A screw jack that lifts a camera boom needs a block at its lower end, on which the whole jack rocks by up to 4°. The datum is the crossing of the rocking axis and the screw's axis. Two 12 mm pins carry the block in bushes, each 10 mm long, whose inner faces are 78.4 mm apart. The 16 mm screw steps down to 12 mm at 4 mm below the datum and runs there in two angular contact bearings, each 12 x 28 x 8. A square tube, 45 mm outside and 39 mm inside, rises from the block. Below hangs the drive, whose top plate closes the bearing seat and takes M6 screws at ±31 mm both ways. The screw pushes down with up to 2.6 kN. One block is needed, for indoor use.

The screw's thrust comes down through the bearings onto the drive's top plate, so the four M6 screws carry it: 2,600/4 = 650 N each. I give them 18 mm of thread, three diameters, because the block is aluminium.

It is cut from square bar, with a body of 78 x 78 x 40 mm, which leaves 0.2 mm at each bush. The 28 mm bearing seat is milled from below, 16 mm deep, so the pair ends flush. A 22 mm bore lets the screw through and leaves a 3 mm shoulder above the outer rings.

On top, a 38.8 mm square boss, 25 mm high, enters the tube and takes an M5 screw on each of its four sides. The rocking pins sit in blind 12 mm holes. With 19 mm of seat each, the mean pressure is 1,300/(12 × 19), about 6 MPa. The middle of the bush lies 5.2 mm outside the block, so the load acts 9.5 + 5.2 = 14.7 mm from the middle of the seat and tilts the pin. At the hole's mouth the pressure rises to 5.7 × (1 + 6 × 14.7/19), about 32 MPa, which the aluminium still bears with ease. An M5 set screw from above locks each pin.

CAD program (CadQuery, mm):

```python
"""Jack foot."""

import cadquery as cq

JACK_TUBE = 45
JACK_WALL = 3
JACK_FOOT, JACK_FOOT_H, JACK_FOOT_BORE, JACK_BOSS, JACK_BOLT, TRUNNION_SEAT = 78, 40, 22, 25, 31, 19
SCREW_SHOULDER = -4
TRUNNION_LOCK = 30
PITCH = {3: 0.5, 4: 0.7, 5: 0.8, 6: 1, 8: 1.25, 10: 1.5, 12: 1.75}
BEARINGS = {"6200": (10, 16.4, 30, 9), "6004": (20, 27, 42, 12), "7001": (12, 17.1, 28, 8), "6805": (25, 28.8, 37, 7), "6804": (20, 23.8, 32, 7), "7000": (10, 15.1, 26, 8), "688": (8, 10.6, 16, 5)}  # bore, inner ring, outside, width
SIDES = (-1, 1)


def pointed(d, depth):
    """Blind holes that end in the drill's point."""
    return (
        cq.Workplane("XZ")
        .polyline([(0, 0), (d / 2, 0), (d / 2, depth), (0, depth + 0.3 * d)])
        .close()
        .revolve(360, (0, 0), (0, 1))
    )


JACK_BOLTS = [(x * JACK_BOLT, y * JACK_BOLT) for x in SIDES for y in SIDES]
JACK_BORE = JACK_TUBE - 2 * JACK_WALL

half = JACK_FOOT_H / 2
boss = (
    cq.Workplane("XY", origin=(0, 0, half))
    .rect(JACK_BORE - 0.2, JACK_BORE - 0.2)
    .extrude(JACK_BOSS)
    .edges("|Z")
    .fillet(3)
)
block = (
    cq.Workplane("XY")
    .box(JACK_FOOT, JACK_FOOT, JACK_FOOT_H)
    .union(boss)
    .faces("<Z")
    .workplane(origin=(0, 0, -half))
    .cboreHole(JACK_FOOT_BORE, BEARINGS["7001"][2], half + SCREW_SHOULDER)
    .faces("<Z")
    .edges("%CIRCLE")
    .chamfer(0.4)
    .faces("<Z")
    .workplane(origin=(0, 0, -half))
    .pushPoints(JACK_BOLTS)
    .hole(6, 18)
)

# Blind threads, with the core drilled two pitches further.
core = pointed(round(6 - PITCH[6] + 0.01, 1), 18 + 2 * PITCH[6])
for x, y in JACK_BOLTS:
    block = block.cut(core.translate((x, y, -half)))

trunnion = pointed(12, TRUNNION_SEAT + 1)
for side in SIDES:
    block = block.cut(trunnion.rotate((0, 0, 0), (1, 0, 0), side * 90).translate((0, side * JACK_FOOT / 2, 0)))

for plane in ("XZ", "YZ"):
    boss_screws = cq.Workplane(plane, origin=(0, 0, half + JACK_BOSS / 2)).circle(5 / 2).extrude(JACK_TUBE / 2, both=True)
    block = block.cut(boss_screws)

set_screws = (
    cq.Workplane("XY")
    .pushPoints([(0, side * TRUNNION_LOCK) for side in SIDES])
    .circle(5 / 2)
    .extrude(half)
)
block = block.cut(set_screws)  # set screws, on the trunnions

result = block
```
